A rubber flap, 540 mm wide and 4 mm thick, hangs on the back of the mower's deck and turns the clippings down. It needs something to hold it evenly along its top.

Datum is the line of four M6 bolts, at 80 and 240 mm either side of the middle. The bolts have flanged heads, 14 mm across. The flap's upper edge is 12 mm above the line. Behind the flap are the discharge openings, whose top edge is 16 mm below the line; the flap has to swing out over their full height. Above, the deck's flat back ends 18 mm over the line. Wet grass hits the flap all day, and now and then someone lifts it by hand to clear a blockage. 500 a year.

Four bolt heads alone would let the rubber sag between them and tear at the holes. A flat bar over the whole width spreads their grip: 540 × 24 mm, 3 mm thick, stiff enough for the 160 mm between bolts.

The height comes from the flap's job. The rubber hinges at the bar's lower edge, 12 mm below the bolts. That is 4 mm above the openings, so the flap can swing clear of all of them. Upwards the bar ends level with the rubber.

S235, laser-cut with its four 7 mm holes and 3 mm corner radii, costs less than drilling bar stock in a jig. People reach under here by hand, so the straight edges are brushed to a 0.3 mm break. Then it is powder coated against wet grass.

CAD program (build123d, mm):

```python
"""Rear strip."""

import math
from build123d import *

EDGE_BREAK, EDGE_RUN, EDGE_HOLE = 0.3, 14, 12  # on the cut edges of sheet too large to tumble; the shortest edge and the smallest hole that show it
STRIP_T = 3
STRIP_H = 24
REAR_FLAP = (540, 76)
REAR_FLAP_BOLTS = (-240, -80, 80, 240)


def polar(r, angle):
    return r * math.cos(math.radians(angle)), r * math.sin(math.radians(angle))


CUT = Mode.SUBTRACT


def outline(points):
    """A face through corners (x, y) or (x, y, radius)."""
    corners = [Vector(*p[:2]) for p in points]
    turns = []
    for k, (p, at) in enumerate(zip(points, corners)):
        u, v = (at - corners[k - 1]).normalized(), (corners[(k + 1) % len(corners)] - at).normalized()
        back = p[2] * math.tan(math.radians(u.get_angle(v)) / 2) if len(p) > 2 else 0
        turns.append((at - u * back, u, at + v * back))
    edges = []
    for (a, u, b), (following, _, _) in zip(turns, turns[1:] + turns[:1]):
        if (b - a).length > 1e-6:
            edges.append(Edge.make_tangent_arc(a, u, b))
        if (following - b).length > 1e-6:
            edges.append(Edge.make_line(b, following))
    face = Face(Wire(edges))
    return face if face.normal_at().Z > 0 else -face


def disc(d, at=(0, 0)):
    return Pos(*at) * Face(Wire.make_circle(d / 2))


def discs(d, places):
    return [disc(d, p) for p in places]


def oblong(x0, x1, y0, y1, r=0):
    return outline([(x0, y0, r), (x1, y0, r), (x1, y1, r), (x0, y1, r)])


def cut_edges(sheet):
    """The long, square outside edges of a sheet piece, each with a face's normal; holes for screws and clinch nuts are left out."""
    beside = {}
    for face in sheet.faces():
        for line in face.edges().filter_by(lambda line: line.length > (math.pi * EDGE_HOLE if line.is_closed else EDGE_RUN)):
            beside.setdefault(line, []).append(face.normal_at(line @ 0.5))
    return {line: n for line, (n, m) in beside.items() if abs(n.dot(m)) < 0.1 and not sheet.is_inside(line @ 0.5 + (n - m) * EDGE_BREAK)}


def plate(face, t):
    """A flat piece, centred on z = 0."""
    with BuildPart() as part:
        extrude(face, t / 2, both=True)
    return part.part


def clamp_strip(width, holes):
    return plate(oblong(-width / 2, width / 2, -STRIP_H / 2, STRIP_H / 2, 3).cut(*discs(7, [(y, 0) for y in holes])), STRIP_T)


edge = EDGE_BREAK
sheet = clamp_strip(REAR_FLAP[0], REAR_FLAP_BOLTS)
edge = edge
stopped = lambda line: False

with BuildPart() as part:
    add(sheet)
    if edge:
        chamfer([line for line in cut_edges(part.part) if not stopped(line)], edge)
        corner = outline([polar(edge, 90 * k) for k in range(4)])
        for line, normal in cut_edges(part.part).items():
            if stopped(line):
                extrude(Plane(line @ 0.01, normal, line % 0) * corner, 0.98 * line.length, dir=line % 0, mode=CUT)

result = part.part
```
